The left ankle of a walking robot has a housing in two halves, joined on an upright plane across the foot; this is the front one. From the roll axis, which runs front to back, its servo reaches 10 inboard and 30 outboard and is 20 high. The servo's front face is 14 forward, with a 12 mm boss 2 high and M2 threads 8 outboard, ±6.5. Rear posts, each with a 4 mm spigot 1 high, take screws from the front at 13.8 inboard and 35.4 outboard. The foot's metal cheek begins 19 forward. The leg's fork grips the housing from both sides: its counterbores of 4.1 mm seat 11.38 either side of a line 8 outboard of the axis, 18 up, at 12.6 forward on the outer side and 11.3 on the inner, and its rim comes down to 13.5 above the axis. A notch in the fork leaves room for the housing up to 20.5 above the axis and 15.3 forward. The foot rolls 25° both ways; the axis is 31 above the desk, the foot's floor 5.5. A blocked joint gives 1.5 N m. Make 3,000 a year.

The leg hangs on this part from above and the foot swings below it, and each sets half of its shape.

Above, a hollow tenon 23 mm long rises to 20.4. A tapered stud at each end fills the fork's counterbore and takes the shear, so the screws only clamp. A bar of solid plastic stays in the tenon's upper front corner for their threads. The studs point sideways, so the mould needs slides.

Below, the underside rises from 13.5 under the axis to 6 at the outboard end. At 25° of roll a full-depth corner there would come down to 1.6 above the desk and strike the foot's floor; the tapered one stays nearly 7 above the desk, and so about 1.4 above that floor.

I use PC-ABS, since nearly the whole weight passes through here. The front is 16 forward, 3 clear of the metal cheek. A bore, two M2 screws and a notched rib hold the servo.

The model, in CadQuery:

```python
"""Ankle housing front left: X runs outboard from the roll axis, Y up, and Z forward from the plane where the halves meet."""

import math
import cadquery as cq

WALL = 1.8
RIB = 1.2
DRAFT = 1.2  # degrees, on skins
RIB_DRAFT = 0.55  # degrees, on ribs, posts and pockets
GAP = 0.9  # between shells that move on each other
FIT = 0.05  # a side, round what a moulding holds
ANKLE = 35
ANKLE_INSET = 8  # the roll axis lies inboard of the leg's line
SERVO_TAIL = 30
SERVO_HALF_W = 10
SERVO_FACE = 14
SERVO_BOSS_D = 12
CRADLE_X = 17.5  # the notched rib that clocks the case
SERVO_HOLES = [(8, 6.5), (8, -6.5)]
CASE_SEAT = 15.7
CASE_HEAD_D = 4
M2_CLEAR = 2.2
SERVO_PAD = [(-7.5, -7.5), (11, -9.2), (11, 9.2), (-7.5, 7.5)]
SERVO_PAD_R = 7, 2.5
BARREL = 16  # half the width of a link over its servo
CHEEK = BARREL + GAP  # the inner face of a fork
PILOT_D, CLEAR_D, WELL_D, SPIGOT_D, SPIGOT = 1.7, 2.4, 4.7, 4, 1
WELL_SEAT = 2.6  # from where two bosses meet to the screw's head
TIE = 7  # how far a boss may reach to the side wall that it is joined to
FORK_SCREWS = [(17, 12.6), (17, -12.6)]
FORK_INNER_SCREWS = [(17, 11.3), (17, -11.3)]
HOUSING_TOP = 13.5
HOUSING_ROWS = [(-18.4, -12.5, 12.5, BARREL, 5, 5, 5), (-8, -13.5, HOUSING_TOP, BARREL, 5, 5, 5), (20, -13.3, HOUSING_TOP, BARREL, 5, 5, 5), (28, -12.8, 13.3, BARREL, 4.5, 4.5, 4.5), (33, -11.2, 11.4, BARREL, 4.5, 4.5, 4.5), (40.6, -6, 5.6, BARREL, 4, 4, 4)]
HOUSING_ENDS = (11, 9, 4), (5, 5, 4)
HOUSING_SCREWS = [(-13.8, 0), (35.4, 0)]
TENON_HALF, TENON_W, TENON_TOP, TENON_BAR, TENON_FACE = 11.5, 15.2, 20.4, (15.6, 9), 11.38  # the hollow tenon that each half of the fork is screwed to


def tan(degrees):
    return math.tan(math.radians(degrees))


def through(rows):
    """The curve through rows (x, values ...) that never overshoots them."""
    xs = [r[0] for r in rows]
    rates = [[(v - u) / (b[0] - a[0]) for u, v in zip(a[1:], b[1:])] for a, b in zip(rows, rows[1:])]
    slopes = [rates[0], *([2 * p * q / (p + q) if p * q > 0 else 0 for p, q in zip(a, b)] for a, b in zip(rates, rates[1:])), rates[-1]]

    def at(x):
        k = min(max(sum(v <= x for v in xs) - 1, 0), len(rows) - 2)
        h = xs[k + 1] - xs[k]
        t = min(max((x - xs[k]) / h, 0), 1)
        return [(1 + 2 * t) * (1 - t) ** 2 * a + t * (1 - t) ** 2 * h * p + t * t * (3 - 2 * t) * b + t * t * (t - 1) * h * q
                for a, b, p, q in zip(rows[k][1:], rows[k + 1][1:], slopes[k], slopes[k + 1])]

    return at


def stations(rows, ends, wall=0.0):
    """Evenly spaced sections (x, y0, y1, height, three corner sizes, lean along x) of a body inset by wall, its ends rounded."""
    at, first, last = through(rows), rows[0][0] + wall, rows[-1][0] - wall
    ball = [(wall * math.sin(k * math.pi / 16), wall * math.cos(k * math.pi / 16)) for k in range(-6, 7)]
    fine = []
    for k in range(241):
        x = first + (last - first) * (1 - math.cos(k * math.pi / 240)) / 2
        near = [(at(x + dx), dy) for dx, dy in ball]
        sizes = [min(way * r[i] - dy for r, dy in near) for i, way in enumerate((-1, 1, 1))]
        corners, lean = [max(r - wall, 0.5) for r in at(x)[3:]], 0
        for way, depth, radii in ((1, x - first, ends[0]), (-1, last - x, ends[1])):
            for i, r in enumerate(max(r - wall, 0.5) for r in radii):
                left = math.sqrt(r * r - max(r - depth - 0.07, 0) ** 2)
                sizes[i] -= r - left
                share = min(corners[i] / r, 1)
                corners[i] += (left / r - 1) * r * share ** 3 if share < 1 else left - r
            lean += way * max(1 - depth / max(*radii, 6), 0)
        across = (1 + ((corners[0] + corners[1]) / (0.92 * (sizes[0] + sizes[1]))) ** 8) ** (-1 / 8)
        rise = (1 + (corners[2] / (0.9 * sizes[2])) ** 8) ** (-1 / 8)
        fine.append((x, -sizes[0], sizes[1], sizes[2], corners[0] * across, corners[1] * across, corners[2] * rise, lean))
    run = [0]
    for a, b in zip(fine, fine[1:]):
        run.append(run[-1] + math.hypot(b[0] - a[0], max(abs(v - u) for u, v in zip(a[1:4], b[1:4]))))
    count, along = min(max(round(run[-1] / 2.6), 20), 44), through([(s, *f) for s, f in zip(run, fine)])
    return [along(run[-1] * k / count) for k in range(count + 1)]


def arch(p):
    """The cubic B-spline with ten poles p, clamped at its ends, with knots at 0, 1 ... 7."""
    knots = [
        p[0],
        (p[1] * 3 + p[2] * 7 + p[3] * 2) * (1 / 12),
        *((a + b * 4 + c) * (1 / 6) for a, b, c in zip(p[2:6], p[3:7], p[4:8])),
        (p[6] * 2 + p[7] * 7 + p[8] * 3) * (1 / 12),
        p[9],
    ]
    tangents = [(p[1] - p[0]) * 3, (p[9] - p[8]) * 3]
    return cq.Edge.makeSpline(knots, tangents=tangents, parameters=[float(k) for k in range(8)], scale=False)


def body(rows, ends, wall=0.0):
    """A drafted half body on z = 0, lofted through rows; with wall, the room inside it, open below."""
    sections, floor, slope = [], -1.0 if wall > 0 else 0.0, tan(DRAFT)
    for x, y0, y1, h, r0, r1, rise, lean in stations(rows, ends, wall):
        sides = [[(y + way * (inset + slope * z), z) for inset, z in ((0, floor - 1), (0, h - rise), (0, h - 0.57 * rise), (0.57 * r, h), (r, h))]
                 for y, way, r in ((y0, 1, r0 - slope * h), (y1, -1, r1 - slope * h))]
        points = [cq.Vector(x + lean * slope * z, y, z) for y, z in sides[0] + sides[1][::-1]]
        sections.append(cq.Wire.assembleEdges([arch(points), cq.Edge.makeLine(points[-1], points[0])]))
    below = cq.Workplane("XY", origin=(0, 0, floor - 5)).box(800, 800, 5, centered=(True, True, False))
    return cq.Workplane(obj=cq.Solid.makeLoft(sections)).cut(below)


def prism(x0, y0, x1, y1, z0, z1, grow=0.0, draft=RIB_DRAFT):
    """A rectangle moved outward by grow, true at z0, drawn to z1; with a positive draft it narrows toward +z."""
    return (
        cq.Workplane("XY", origin=((x0 + x1) / 2, (y0 + y1) / 2, z0))
        .rect(x1 - x0 + 2 * grow, y1 - y0 + 2 * grow)
        .extrude(z1 - z0, taper=draft)
    )


def turned(profile):
    """The solid of a profile (r, z) about z."""
    return cq.Workplane("XZ").polyline(profile).close().revolve(360, (0, 0, 0), (0, 1, 0))


def housing_form(wall=0.0):
    form = body(HOUSING_ROWS, HOUSING_ENDS, wall)
    x0, x1, (bar_y, bar_z) = ANKLE_INSET - TENON_HALF, ANKLE_INSET + TENON_HALF, TENON_BAR
    if wall:  # a bar stays in the tenon's corner, for the screws
        return (
            form.union(prism(x0, 6, x1, TENON_TOP, -1, bar_z, -wall))
            .union(prism(x0, 6, x1, bar_y + WALL, -1, TENON_W - wall, -wall))
        )
    return form.union(prism(x0, 6, x1, TENON_TOP, 0, TENON_W))


def stud():
    """A spigot standing on z = TENON_FACE, which fills its tapered counterbore without play."""
    mouth = SPIGOT_D / 2 + FIT
    return turned([(0, -0.5), (mouth + 0.05, -0.5), (mouth + 0.05, 0), (mouth, SPIGOT), (0, SPIGOT)]).translate((0, 0, TENON_FACE))


def well(x, y, toward):
    """The boss for a screw's head, joined to the side wall toward that angle."""
    r = WELL_D / 2 + RIB
    return (
        cq.Workplane("XY", origin=(0, 0, -2))
        .moveTo(TIE, -r)
        .lineTo(TIE, r)
        .lineTo(0, r)
        .threePointArc((-r, 0), (0, -r))
        .close()
        .extrude(62, taper=-RIB_DRAFT)
        .rotate((0, 0, 0), (0, 0, 1), toward)
        .translate((x, y, 0))
    )


def well_holes(x, y):
    """The counterbore for the spigot, the clear hole, and the well that the driver goes down."""
    mouth, r = SPIGOT_D / 2 + FIT, WELL_D / 2
    return turned([(0, -1), (mouth + 0.1, -1), (mouth, SPIGOT + 0.1), (CLEAR_D / 2, SPIGOT + 0.1), (CLEAR_D / 2, WELL_SEAT), (r, WELL_SEAT), (r + 70 * tan(RIB_DRAFT), 70), (0, 70)]).translate((x, y, 0))


def cradle():
    """A rib across the servo, notched for its case."""
    rib = prism(CRADLE_X - RIB / 2, -25, CRADLE_X + RIB / 2, 25, -2, 45, draft=-RIB_DRAFT)
    return rib.cut(prism(0, -SERVO_HALF_W - FIT, SERVO_TAIL, SERVO_HALF_W + FIT, -3, 50, 0.15))


def seat():
    """The pad that the servo's face is screwed to."""
    pad = (
        cq.Sketch()
        .polygon([*SERVO_PAD, SERVO_PAD[0]])
        .vertices("<X")
        .fillet(SERVO_PAD_R[0])
        .reset()
        .vertices(">X")
        .fillet(SERVO_PAD_R[1])
        .reset()
    )
    return cq.Workplane("XY", origin=(0, 0, SERVO_FACE)).placeSketch(pad).extrude(BARREL - 1 - SERVO_FACE, taper=-RIB_DRAFT)


def case_hole(top=CHEEK):
    """The hole for a screw into the servo's face, with its spot face."""
    r, spot = M2_CLEAR / 2, CASE_HEAD_D / 2 + 0.15
    return turned([(0, SERVO_FACE - 0.5), (r, SERVO_FACE - 0.5), (r, CASE_SEAT), (spot, CASE_SEAT), (spot, top), (0, top)])


def servo_holes():
    """The pilot for the servo's round boss, with its lead-in, and the holes for its two screws."""
    r = SERVO_BOSS_D / 2 + FIT
    bore = turned([(0, SERVO_FACE - 1), (r + 1.3, SERVO_FACE - 1), (r, SERVO_FACE + 0.3), (r, BARREL + 1), (0, BARREL + 1)])
    return [bore, *[case_hole().translate((x, y, 0)) for x, y in SERVO_HOLES]]


def tenon_end(side):
    """The place of the fork's screw in the outer (1) or inner end of the tenon, with Z along the screw."""
    x, z = (FORK_SCREWS if side > 0 else FORK_INNER_SCREWS)[0]
    return cq.Location(cq.Vector(ANKLE_INSET, ANKLE - x, z), cq.Vector(0, 1, 0), 90 * side)


def tenon_pilot():
    r, z0, z1 = (PILOT_D + 0.1) / 2, 0.8, TENON_FACE + 2
    return turned([(0, z0), (r - (z1 - z0) * tan(RIB_DRAFT), z0), (r, z1), (0, z1)])


room = housing_form(WALL).cut(seat()).cut(cradle())
for (x, y), toward in zip(HOUSING_SCREWS, (180, 0)):
    room = room.cut(well(x, y, toward))

result = housing_form().cut(room)
for side in (1, -1):
    result = result.union(stud().val().moved(tenon_end(side)))
for hole in servo_holes():
    result = result.cut(hole)
for side in (1, -1):
    result = result.cut(tenon_pilot().val().moved(tenon_end(side)))
for x, y in HOUSING_SCREWS:
    result = result.cut(well_holes(x, y))
```
